Design the right half of a robot's neck, between turning spindle and nodding head. Heights are from the counter, distances from the spindle's axis.

- Spindle: 22 mm head ending at 174 mm, with a flat 9.75 mm to the right from 164 mm up, and an M2.5 thread at 168.7 mm.
- Fixed splash lip: 26 mm outside, top at 162.5 mm. It stands on the body's cone, whose flat top is at 160 mm.
- Nod axis: level, at 193.7 mm, 21.2 mm forward. Bearing of 12 mm bore, 18.5 to 22.5 mm to the right. Beyond it a gear sector with an 8 mm square socket, turned 25° back, and a 2.9 mm screw.
- Left half: meets at the middle plane, leans 40° forward, has a groove 1.1 x 1.4 mm in its edge. Two 2.2 mm screws come through it, 12 mm down the neck from the nod axis, 9.6 mm either side.

Away from the nod axis, the head leaves 31.2 mm across. Nine wires pass inside, from the spindle's 12 mm bore to the left half's hollow trunnion on the nod axis. Loads: 0.82 N m on the square; 20 N sideways, 115 mm above the nod axis. 500 yearly.

Splitting the neck at its middle plane lets a hollow elbow leave a simple mould, so this half is a PC-ABS moulding that parts at the seam. The elbow is 30 mm across with a 2.2 mm wall and ends in a ball round the nod axis. If both halves act as one tube, 20 N x 135 mm bends it with about 2.2 MPa just above the spindle.

Two ribs and a block between them hold the spindle's head, and the upper rib stands on its end. The pocket's flat carries the turning torque, so the screw needn't. A skirt of 27 mm bore drops over the splash lip, by 0.45 mm at the seam and 0.3 mm at the side, since its end has draft.

The trunnion has a 14 mm shoulder, an 11.96 mm journal for the bearing and an 8 mm square for the sector. At 0.82 N m the square sees about 8 MPa in shear. It is 5.5 mm long and tapers with its draft. A 1 mm tongue, 1.2 mm high, enters the other half's groove and lines up the seam.

The part in build123d (millimetres):

```python
"""Right neck."""

from math import asin, atan2, cos, degrees, hypot, radians, sin, sqrt, tan
from build123d import *

lean = 43
head_z = 215
tilt_v, tilt_u = -30, 1  # the tilt axis lies low in the head, so that the chin swings clear in front of the cone
least_draft = 0.6
pin_draft = 0.5
m25_clear = 2.9
small_pilot = 1.7
large_pilot = 2.3
seat_play = 0.02
cone_top = 160
lip_h = 2.5
spindle_head_d = 22
spindle_bore = 12
spindle_top = 174
spindle_flat = 9.75
neck_d, neck_wall, neck_bend_r, neck_gap, skirt_bore, tongue = 30, 2.2, 17, 2, 27, (1, 1.2)
neck_end, socket_mouth, socket_rib, socket_block = cone_top + neck_gap, cone_top + lip_h + neck_gap, 2.4, 11
neck_screw_z = 168.7
neck_screw_seat = 12.8
joint_screw_s = 12
joint_screw_r = 9.6
joint_boss_d = 7.2
tilt_bearing, tilt_flange, trunnion_shoulder, trunnion_bore = (12, 18, 4), (19.5, 0.8), 14, 8  # F6701
square = 8
square_r = 1
square_l = 5.5
sector_turn = 18
frame_t = 2.5
cheek_in = 19.2
cheek_out = cheek_in + frame_t
bearing_face = cheek_out + tilt_flange[1]


def polar(r, angle):
    return r * cos(radians(angle)), r * sin(radians(angle))


def radial(angle, z):
    """An upright plane through the pan axis whose normal points outward at this angle."""
    return Plane((0, 0, z), x_dir=(*polar(1, angle + 90), 0), z_dir=(*polar(1, angle), 0))


HEAD = Pos(0, 0, head_z) * Rot(90 - lean, 0, 0)
SIDE = Plane((0, tilt_v, tilt_u), x_dir=(0, 1, 0), z_dir=(1, 0, 0))  # in the head: across the tilt axis, x up the face and y out of it
_, tilt_y, tilt_z = (HEAD * SIDE.location).position
neck_angle = degrees(atan2(-tilt_y - neck_bend_r, tilt_z - neck_end) + asin(neck_bend_r / hypot(tilt_y + neck_bend_r, tilt_z - neck_end)))  # from the plumb line
NECK = Plane((0, tilt_y, tilt_z), x_dir=(0, *polar(1, neck_angle - 90)), z_dir=(1, 0, 0))  # across the tilt axis, x down the neck
SECTOR = Plane(HEAD * SIDE.location * Rot(0, 0, sector_turn))
joint_screws = [(joint_screw_s, -joint_screw_r), (joint_screw_s, joint_screw_r)]


def boss(d, start, end, spots=((0, 0),), on=Plane.XY, mode=Mode.ADD):
    with BuildSketch(on.offset(start)) as sketch:
        with Locations(*spots):
            Circle(d / 2)
    extrude(sketch.sketch, amount=end - start, dir=on.z_dir, mode=mode)


def hole(d, start, end, spots=((0, 0),), on=Plane.XY):
    boss(d, start, end, spots, on, Mode.SUBTRACT)


def pad(size, start, end, spots=((0, 0),), on=Plane.XY, r=0, mode=Mode.ADD):
    with BuildSketch(on.offset(start)) as sketch:
        with Locations(*spots):
            RectangleRounded(size[0], size[1], r) if r else Rectangle(size[0], size[1])
    extrude(sketch.sketch, amount=end - start, dir=on.z_dir, mode=mode)


def post(d, tip, root, spots=((0, 0),), on=Plane.XY, draft=least_draft, mode=Mode.ADD):
    """A moulded boss or hole: d across at its tip, it grows by its draft toward its root."""
    radii = d / 2, d / 2 + abs(root - tip) * tan(radians(draft))
    with Locations(*[on.location * Pos(x, y, (tip + root) / 2) for x, y in spots]):
        Cone(*(radii if tip < root else radii[::-1]), abs(root - tip), mode=mode)


def cored(d, mouth, floor, spots=((0, 0),), on=Plane.XY):
    """A moulded hole, d across at its mouth, that narrows by its pin's draft."""
    post(d - 2 * abs(floor - mouth) * tan(radians(pin_draft)), floor, mouth, spots, on, pin_draft, Mode.SUBTRACT)


def blade(size, tip, root, spots=((0, 0),), on=Plane.XY, r=0, draft=least_draft, mode=Mode.ADD):
    """A moulded rib, block or slot: of this size at its tip, it grows by its draft toward its root."""
    for spot in spots:
        ends = []
        for level, more in ((tip, 0), (root, abs(root - tip) * tan(radians(draft)))):
            with BuildSketch(on.offset(level), mode=Mode.PRIVATE) as end:
                with Locations(spot):
                    RectangleRounded(size[0] + 2 * more, size[1] + 2 * more, r + more) if r else Rectangle(size[0] + 2 * more, size[1] + 2 * more)
            ends.append(end.sketch)
        loft(ends, ruled=True, mode=mode)


def square_drive(play, tip, root, on=Plane.XY, mode=Mode.ADD):
    """The square between neck and sector, which tapers by its draft."""
    blade((square + play, square + play), tip, root, on=on, r=square_r, mode=mode)


def neck_body(inset=0):
    """The elbow, inset from its skin: a bend from the pan axis, then straight on to a ball about the tilt axis."""
    r = neck_d / 2 - inset
    straight = sqrt(hypot(tilt_y + neck_bend_r, tilt_z - neck_end) ** 2 - neck_bend_r**2)
    with BuildPart() as body:
        with BuildSketch(Plane((0, 0, neck_end), x_dir=(0, 1, 0), z_dir=(0, 0, 1))):
            Circle(r)
        revolve(axis=Axis((0, -neck_bend_r, neck_end), (1, 0, 0)), revolution_arc=neck_angle)
        with BuildSketch(NECK):
            with BuildLine():
                CenterArc((0, 0), r, 90, 90)
                Polyline((-r, 0), (straight, 0), (straight, r), (0, r))
            make_face()
        revolve(axis=Axis(NECK.origin, NECK.x_dir))
    return body.part


def neck_half(side):
    """What both halves share: the shell, the socket for the spindle, the bosses that join them and the trunnion's shoulder. side: 1 is the right half."""
    out = radial(90 - 90 * side, 0)
    with BuildPart() as room:
        add(neck_body(neck_wall))
        # Two ribs and a block between them grip the spindle; the upper rib stands on its end
        for low, high in ((socket_mouth, socket_mouth + socket_rib), (spindle_top - socket_rib, spindle_top + 1.5)):
            blade((2 * neck_d, high - low), -side, side * neck_d / 2, [(0, (low + high) / 2)], Plane.YZ, mode=Mode.SUBTRACT)
        blade((socket_block, spindle_top - socket_mouth - 2), 0, neck_d / 2, [(0, (socket_mouth + spindle_top) / 2)], out, mode=Mode.SUBTRACT)
        post(joint_boss_d, -side * 0.01, side * neck_d / 2, joint_screws, NECK, mode=Mode.SUBTRACT)
    drafted = lambda x, z, rise: Plane((side * x, 0, z), z_dir=(-side * rise * sin(radians(least_draft)), 0, cos(radians(least_draft))))
    with BuildPart() as socket:
        with BuildSketch(Plane.XY.offset(socket_mouth - 1)):
            Circle(spindle_head_d / 2 + seat_play)
            with Locations((spindle_flat + seat_play, 0)):
                Rectangle(spindle_head_d, spindle_head_d, align=(Align.MIN, Align.CENTER), mode=Mode.SUBTRACT)
        extrude(amount=spindle_top - socket_mouth + 2)
        split(bisect_by=drafted(spindle_head_d / 2, spindle_top, -1), keep=Keep.BOTTOM)
    with BuildPart() as half:
        add(neck_body())
        post(trunnion_shoulder, side * (bearing_face - tilt_bearing[2]), 0, on=NECK)
        add(room.part, mode=Mode.SUBTRACT)
        split(bisect_by=out)
        split(bisect_by=drafted(0, neck_end + 0.05, 1))
        add(socket.part, mode=Mode.SUBTRACT)
        hole(spindle_bore + 2, spindle_top, spindle_top + 2)
        hole(skirt_bore, neck_end, socket_mouth - 0.3)
        hole(m25_clear, 0, neck_d / 2, [(0, neck_screw_z)], out)
        hole(5.4, neck_screw_seat, neck_d, [(0, neck_screw_z)], out)
    return half.part


def seam(outside, height):
    """The tongue or the groove that runs along the halves' seam, above the socket."""
    with BuildPart() as band:
        add(neck_body(neck_wall - outside))
        add(neck_body(neck_wall + (outside - tongue[0])), mode=Mode.SUBTRACT)
        pad((4 * neck_d, 2 * neck_d), -height, 0, [(0, spindle_top + 3 + neck_d)], Plane.YZ, mode=Mode.INTERSECT)
        hole(joint_boss_d + 1.5 - 5 * (outside - tongue[0]), -height, 0, joint_screws, NECK)
    return band.part


journal_d, journal_from, journal_to = tilt_bearing[0] - 0.04, bearing_face - tilt_bearing[2], bearing_face - 1.1  # beyond its straight seat, each trunnion has draft

# Its trunnion ends in the square that holds the sector
with BuildPart() as part:
    add(neck_half(1))
    add(seam(*tongue))
    boss(journal_d, journal_from, journal_to, on=NECK)
    post(journal_d - 0.4, bearing_face - 0.2, journal_to, on=NECK, draft=10)
    square_drive(0, bearing_face + square_l, bearing_face - 0.2, Plane(NECK.origin, SECTOR.x_dir, NECK.z_dir))
    post(trunnion_bore - 1, bearing_face - 2.5, 0, on=NECK, mode=Mode.SUBTRACT)
    cored(large_pilot, bearing_face + square_l, journal_from, on=NECK)
    cored(small_pilot, 0, 7, joint_screws, NECK)

result = part.part
```
